This lid closes a toy's battery tray, 56.5 × 50.4 mm with 1.8 mm corners and 1.2 mm walls. It may open only with a tool, and its screw must stay with it. Heights are from the tray's rim, distances from its middle. On the left a loop leaves a gap 14.6 mm wide and 1.3 mm high above the rim, under a bar from 28.6 to 31.4 mm out. On the right, 31.2 mm out, a brass M2 insert stands 4.6 mm below the rim. The screw is M2 × 8, with a 1.4 mm neck for its first 4.6 mm and a 3.8 mm head. Four AAA cells lie across at 12 mm pitch, with their tops 0.7 to 0.9 mm below the rim. The lid must keep them down in a 1 m drop; together they weigh 46 g. Children handle it at every battery change. 100,000 a year.

One screw is enough if the other end hooks in. A tongue 14.1 mm wide and 1.15 mm thick slides under the loop's bar, and an ear on the right reaches 4.6 mm down to the insert.

The ear also keeps the screw. Its hole is 1.6 mm for the first 1.1 mm below the rim and 2.4 mm beneath. The M2 thread is driven once through the narrow part. After that the neck runs free in it, and the 3.4 mm of thread draws back into the wider room without coming out. A counterbore 1.2 mm deep takes most of the head's height.

The plate is 1.2 mm polycarbonate, which bends before it breaks in a drop. Eight short ribs, two over each cell, reach 0.6 mm down and leave at least 0.1 mm over the thickest cell. Lips along the two long walls centre the lid and stop those walls from bowing inward.

It's injection moulded and parted at the underside, with a rounded outer edge for small hands.

CAD program (build123d, mm):

```python
"""Battery lid. z from the tray's rim."""

import math
from build123d import *

DRAFT = 1.0
RIB_DRAFT = 0.6
BOX_L, BOX_B, TRAY_H, BOX_WALL, BOX_CORNER = 56.5, 50.4, 12.4, 1.2, 1.8
CELL_D = 10.3
CELL_PITCH = 12
CELL_Z = BOX_WALL + CELL_D / 2
CELL_ROWS = [CELL_PITCH * k for k in (1.5, 0.5, -0.5, -1.5)]
LID_SCREW_L, LID_THREAD_L, LID_NECK_D = 8, 3.4, 1.4  # the lid's screw is necked, and its thread draws back into the lid's ear
LID_EAR_X, LID_EAR_R, LID_EAR_DROP = 31.2, 3.3, LID_SCREW_L - LID_THREAD_L
LOOP_X, LOOP_W = -31.4, 14.6
LID_RIBS_X, LID_RIB_L = (-10.8, 13.8), 8.8


def slope(angle):
    return math.tan(math.radians(angle))


def turns(corners):
    """Each corner with its radius, the directions into and out of it, and the angle that the outline turns there."""
    points = [Vector(a, b) for a, b, _ in corners]
    for k, (point, corner) in enumerate(zip(points, corners)):
        into, out = (point - points[k - 1]).normalized(), (points[(k + 1) % len(points)] - point).normalized()
        yield point, corner[2], into, out, math.atan2(into.cross(out).Z, into.dot(out))


def inset(corners, by):
    """An anticlockwise outline, moved inward."""
    moved = []
    for point, radius, into, out, turn in turns(corners):
        point += Vector(0, 0, 1).cross(into + out) * (by / (1 + into.dot(out)))
        moved.append((point.X, point.Y, radius and max(radius - math.copysign(1, turn) * by, 0.3)))
    return moved


def outline(corners, z=0):
    """The wire round corners (x, y, radius)."""
    arcs, lift = [], Vector(0, 0, z)
    for point, radius, into, out, turn in turns(corners):
        reach = radius * math.tan(abs(turn) / 2)
        arcs.append((point - into * reach + lift, into, point + out * reach + lift))
    edges = []
    for before, (start, way, end) in zip(arcs[-1:] + arcs, arcs):
        edges.append(Edge.make_line(before[2], start))
        if (end - start).length > 1e-6:
            edges.append(Edge.make_tangent_arc(start, way, end))
    return Wire(edges)


def rectangle(x0, x1, y0, y1, radius=0):
    (x0, x1), (y0, y1) = sorted((x0, x1)), sorted((y0, y1))
    return [(x0, y0, radius), (x1, y0, radius), (x1, y1, radius), (x0, y1, radius)]


def drafted(corners, root, tip, plane=Plane.XY, draft=RIB_DRAFT):
    """A prism along the plane's normal that has the outline at its tip and grows toward its root."""
    ends = [outline(inset(corners, -abs(tip - root) * slope(draft)), root), outline(corners, tip)]
    return Solid.make_loft([plane * wire for wire in ends], ruled=True)


def pin(at, d, root, tip, plane=Plane.XY, draft=RIB_DRAFT):
    """A round pin along the plane's normal, d across at its tip."""
    foot = Plane(plane.from_local_coords((*at, root)), x_dir=plane.x_dir, z_dir=plane.z_dir * math.copysign(1, tip - root))
    length = abs(tip - root)
    return Solid.make_cone(d / 2 + length * slope(draft), d / 2, length, foot) if draft else Solid.make_cylinder(d / 2, length, foot)


def block(x0, x1, y0, y1, z0, z1, plane=Plane.XY):
    return drafted(rectangle(x0, x1, y0, y1), z0, z1, plane, 0)


def tray_outline(by=0):
    return inset(rectangle(-BOX_L / 2, BOX_L / 2, -BOX_B / 2, BOX_B / 2, BOX_CORNER), by)


def lid_ear(root, tip, start):
    return drafted([(start, -LID_EAR_R, 0), (LID_EAR_X + LID_EAR_R, -LID_EAR_R, LID_EAR_R - 0.05), (LID_EAR_X + LID_EAR_R, LID_EAR_R, LID_EAR_R - 0.05), (start, LID_EAR_R, 0)], root, tip)


with BuildPart() as lid:
    add(drafted(tray_outline(0.05), 0, BOX_WALL, draft=2))
    fillet(lid.faces().sort_by(Axis.Z)[-1].edges(), 0.6)
    add(drafted(rectangle(LOOP_X + 0.2, -BOX_L / 2 + 1, -LOOP_W / 2 + 0.25, LOOP_W / 2 - 0.25, 0.5), 0, BOX_WALL - 0.05))
    add([lid_ear(0, BOX_WALL, BOX_L / 2 - 1), lid_ear(0, -LID_EAR_DROP, BOX_L / 2 + 0.15)])
    # Ribs that hold the cells down, and lips inside the tray's long walls
    add([block(x - 0.5, x + 0.5, y - LID_RIB_L / 2, y + LID_RIB_L / 2, CELL_Z + CELL_D / 2 + 0.3 - TRAY_H, 0) for x in LID_RIBS_X for y in CELL_ROWS])
    add([block(-20, 20, s * (BOX_B / 2 - BOX_WALL - 1.25), s * (BOX_B / 2 - BOX_WALL - 0.15), -1.2, 0) for s in (1, -1)])
    # The screw's thread is run once through a hole under its size, and then stays captive in the room below it
    with Locations((LID_EAR_X, 0, BOX_WALL)):
        CounterBoreHole(LID_NECK_D / 2 + 0.1, 2.1, BOX_WALL)
    add(pin((LID_EAR_X, 0), 2.4, -LID_EAR_DROP - 0.1, LID_THREAD_L + 0.1 - LID_EAR_DROP, draft=DRAFT), mode=Mode.SUBTRACT)

result = lid.part
```
